The arm of a mobile robot stands on a steel pedestal. This is the pedestal's top plate; ten a year.

Datum: the arm's axis, on the plate's top face; x right, y ahead.
- Below: a square steel column, 110 mm outside, 4 mm wall, to which the plate is fixed for good.
- Above: an adapter ring, 144 mm inside and 196 outside, held by four M8 screws from above on a 170 mm circle, at 45° to the axes.
- The pedestal's six foot screws, M8 with 13 mm heads, lie straight below at x = -45, 0 and 45, y = ±78. They are tightened from above before the ring goes on; the driver is under 13 mm.
- A cable hook hangs on the left edge with two M5 screws, at y = -45 and -31.

The arm's peak moment is 330 N m in any direction. Outdoors.

Everything here asks for one thick plate: threads from above, threads in the edge, and a weld to the column. Mild steel S235, 12 mm thick, welds to the column and gives the M8 screws one and a half diameters of thread. The M5 holes in the left edge keep about 3.5 mm of steel on each side.

The plate is 220 mm square, so the 196 mm ring stays inside its edges with 12 mm to spare.

The ring's screw circle lies up to 30 mm outside the column. There 330 N m presses with 330 / 0.17 = 1.94 kN, or 58 N m. Over 110 mm of width that is 22 MPa, under a tenth of the steel's 235 MPa. As a cantilever the overhang bends by 1940 x 30³ / (3 x 210 000 x 15 840) = 0.005 mm, so the plate stays stiff under the arm.

Six 13 mm holes let the driver through to the foot screws. The 80 mm hole in the middle takes out 0.47 kg. Laser cutting makes the outline and large holes; the threads follow in a jig, and the coat after welding.

The model, in FreeCAD:

```python
"""Pedestal head. Its underside lies on z = 0, so the brief's datum, on the top face, is at z = 12."""

import math
import FreeCAD as App
import Part
from FreeCAD import Vector

ARM_Y = 273
BULKHEAD_Y, BULKHEAD_NUT = 378, 27
PEDESTAL_HEAD = (220, 12)
PEDESTAL_BOLTS = (-45, 0, 45)
PEDESTAL_ROWS = (2 * ARM_Y - BULKHEAD_Y + BULKHEAD_NUT, BULKHEAD_Y - BULKHEAD_NUT)
HANK_Y, HANK_SCREWS = 235, 7
FOOT_PCD = 170
X = Vector(1, 0, 0)
Z = Vector(0, 0, 1)


def ring(r, count, z):
    """Places on a bolt circle: so many, half a step off the x axis."""
    angles = [math.radians((k + 0.5) * 360 / count) for k in range(count)]
    return [Vector(r * math.cos(a), r * math.sin(a), z) for a in angles]


def grid(xs, ys, z):
    return [Vector(x, y, z) for x in xs for y in ys]


def pair(half, middle=0):
    return middle - half, middle + half


def holes(places, d, depth, way=-Z):
    return [Part.makeCylinder(d / 2, depth, place, way) for place in places]


def pedestal_places(z):
    return grid(PEDESTAL_BOLTS, [y - ARM_Y for y in PEDESTAL_ROWS], z)


def hook_places(x):
    """On the pedestal head's left edge."""
    return [Vector(-x, y, PEDESTAL_HEAD[1] / 2) for y in pair(HANK_SCREWS, HANK_Y - ARM_Y)]


size, thick = PEDESTAL_HEAD
head = Part.makeBox(size, size, thick, Vector(-size / 2, -size / 2, 0))
head = head.makeFillet(12, [e for e in head.Edges if e.BoundBox.ZLength > thick / 2])

cuts = holes(ring(FOOT_PCD / 2, 4, thick), 8, thick)
cuts += holes(pedestal_places(thick), 13, thick)  # for the driver
cuts += holes(hook_places(size / 2), 5, 12, X)
cuts.append(Part.makeCylinder(80 / 2, thick))

result = head.cut(cuts)
Part.show(result)
```
